This is the small gear on a servo motor's plain 0.8 mm shaft. It turns at 20,500 rpm and passes 2.3 mN m at stall.

Heights are measured from the motor's front face. The motor's nose ends at 0.5 mm. The wheel to be driven has 32 teeth of module 0.2, 20 degrees, shift -0.35, and lies between 1.9 and 2.7 mm with its axis 4.2 mm away. The stage reduces 3.2 : 1. The shaft ends at 2.8 mm, under a roof of the case at 3.1 mm. Beside that roof a second wheel passes over the gear's teeth at 3.2 mm.

The gear is already on the shaft when the motor goes into its case, and has to pass through a 2.84 mm hole. The shaft's rear end can be supported during fitting. Order quantity is 100,000 a year.

Ten teeth follow from the ratio, and a shift of +0.35 from the mating wheel and the 4.2 mm centres. The shift also thickens the roots of so small a gear. With tips topped by 0.03 module it is 2.53 mm across and passes the 2.84 mm hole.

The wheel's face is 0.8 mm wide, but I make the pinion 1.5 mm long, from 1.3 to 2.8 mm. The extra length gives the press fit more grip. It stays clear of the motor's nose, 0.3 mm under the case's roof and 0.4 mm under the second wheel.

The shaft is plain, so friction carries the torque: the bore is 0.785 mm, 0.015 mm tight. A 0.1 mm countersink on the entering side starts it straight. Between bore and tooth roots 0.43 mm of metal remains.

The tooth force is 2.3 mN m / 1 mm = 2.3 N, which brass takes easily. I cut it from drawn brass pinion wire with finished teeth: drill, part off, ream.

The part in build123d (millimetres):

```python
"""Motor pinion. Its end towards the motor lies on z = 0, which is 1.3 mm above the motor's front face."""

import math
from collections import namedtuple
from build123d import *

def polar(radius, angle, centre=(0, 0)):
    return (centre[0] + radius * math.cos(math.radians(angle)), centre[1] + radius * math.sin(math.radians(angle)))


Teeth = namedtuple("Teeth", "count module shift topped thinned angle", defaults=(0, 0.075, 20))
MOTOR_PINION = Teeth(10, 0.2, 0.35, 0.03)
ROOT_ROUND = 0.33  # least height of the round root, in modules; here the base circle lies higher and sets it, at 0.6
SHAFT_PRESS = 0.015  # of the brass pinion on the motor's plain shaft
BORE_CHAMFER = 0.1


def tip_d(teeth):
    return teeth.module * (teeth.count + 2 + 2 * teeth.shift - 2 * teeth.topped)


def root_d(teeth):
    return teeth.module * (teeth.count - 2.5 + 2 * teeth.shift)


def base_d(teeth):
    return teeth.module * teeth.count * math.cos(math.radians(teeth.angle))


MOTOR_PINION_T = 1.5
MOTOR_SHAFT = 0.8


def half_tooth(teeth, radius):
    """Half the angle that an involute tooth fills at that radius."""
    angle = math.radians(teeth.angle)
    involute = lambda a: math.tan(a) - a
    at_pitch = (math.pi / 2 + 2 * teeth.shift * math.tan(angle) - teeth.thinned) / teeth.count
    return math.degrees(at_pitch + involute(angle) - involute(math.acos(min(base_d(teeth) / 2 / radius, 1))))


def tooth(teeth, k, steps, outside=None):
    """Points of the k-th tooth, the first on +x: up one involute, down the other, and through the round root after it."""
    pitch = 360 / teeth.count
    foot, tip = max(root_d(teeth) / 2 + ROOT_ROUND * teeth.module, base_d(teeth) / 2), (outside or tip_d(teeth)) / 2
    flank = [(r, half_tooth(teeth, r)) for r in (foot + (tip - foot) * (step / steps) ** 1.5 for step in range(steps + 1))]
    rising = [polar(r, k * pitch - half) for r, half in flank]
    falling = [polar(r, k * pitch + half) for r, half in reversed(flank)]
    return rising, falling, [falling[-1], polar(root_d(teeth) / 2, (k + 0.5) * pitch), polar(foot, (k + 1) * pitch - flank[0][1])]


def gear_sketch(teeth):
    with BuildSketch(mode=Mode.PRIVATE) as sketch:
        with BuildLine():
            for k in range(teeth.count):
                rising, falling, root = tooth(teeth, k, 6)
                Spline(*rising)
                RadiusArc(rising[-1], falling[0], -tip_d(teeth) / 2)
                Spline(*falling)
                ThreePointArc(*root)
        make_face()
    return sketch.sketch


bore = (MOTOR_SHAFT - SHAFT_PRESS) / 2
with BuildPart() as pinion:
    extrude(gear_sketch(MOTOR_PINION), amount=MOTOR_PINION_T)
    with Locations(Plane.XY.reverse()):
        CounterSinkHole(bore, bore + BORE_CHAMFER, counter_sink_angle=90)

result = pinion.part
```
